- Guides a drive module's up-and-down travel on a fixed 16 mm post; there are two, and they must stand parallel.
- Heights are above the floor, at mid travel. The tube belongs to a steel carrier plate that lies between 123 and 131 mm; a spring sits on the plate's top, round the post.
- Sliding bushes of 22 mm outside diameter, 25 mm long with their 3 mm flange of 28 mm, go in from the ends.
- A washer on the post's foot has its top at 40 mm. The carrier must be able to drop 10 mm before a bush flange meets it.
- A tyre's tread passes 17.5 mm from the post's axis.
- The tyres push with 120 N a post, at floor level.
- 120 a year.

The push comes from the floor, well below the guide, so the bushes should stand as far apart as the room allows. From the plate's top at 131 mm down to 40 + 10 + 3 = 53 mm there is space for a tube 78 mm long. Its bushes then have their middles 59 mm apart and carry about 127 N above and 247 N below. With less spread those forces rise, and the slide tends to jam.

The outside is 28 mm, which backs the whole bush flange and still clears the tyre by 3.5 mm. With the 22 mm bore the wall is 3 mm.

It is sawn from S235 precision tube of 28 x 4 mm and welded to the carrier. Welding pulls it out of true, and a reamer would only follow the leaning bore. So both tubes are bored to 22 mm H7 afterwards in one clamping, which also makes them parallel; the bought tube's 20 mm bore leaves 1 mm a side for this. Small chamfers at the mouths lead the bushes in.

The part in CadQuery (millimetres):

```python
"""Post tube. Has a bush at each end: the guide is 84 long, and its middle lies 92 above the floor, where the tyres pull.
z = 0 is the tube's lower end, 53 above the floor."""

import cadquery as cq

CARRIER_Z = 123
CARRIER_T = 8
CARRIER_TOP = CARRIER_Z + CARRIER_T
TRAVEL = 10
POST_END = 40
POST_BUSH_D = 22
BUSH_FLANGE = 3
POST_TUBE_D, POST_TUBE_Z = 28, POST_END + TRAVEL + BUSH_FLANGE
POST_TUBE_L = CARRIER_TOP - POST_TUBE_Z


def section(points):
    """The half section of a round piece, from (diameter, z) points."""
    return cq.Workplane("XZ").polyline([(d / 2, z) for d, z in points]).close()


def spacer(outside, bore):
    return section(outside + bore[::-1]).revolve(360, (0, 0), (0, 1))


mouth = POST_BUSH_D + 1

result = spacer(
    [(POST_TUBE_D, 0), (POST_TUBE_D, POST_TUBE_L)],
    [(mouth, 0), (POST_BUSH_D, 0.5), (POST_BUSH_D, POST_TUBE_L - 0.5), (mouth, POST_TUBE_L)],
)
```
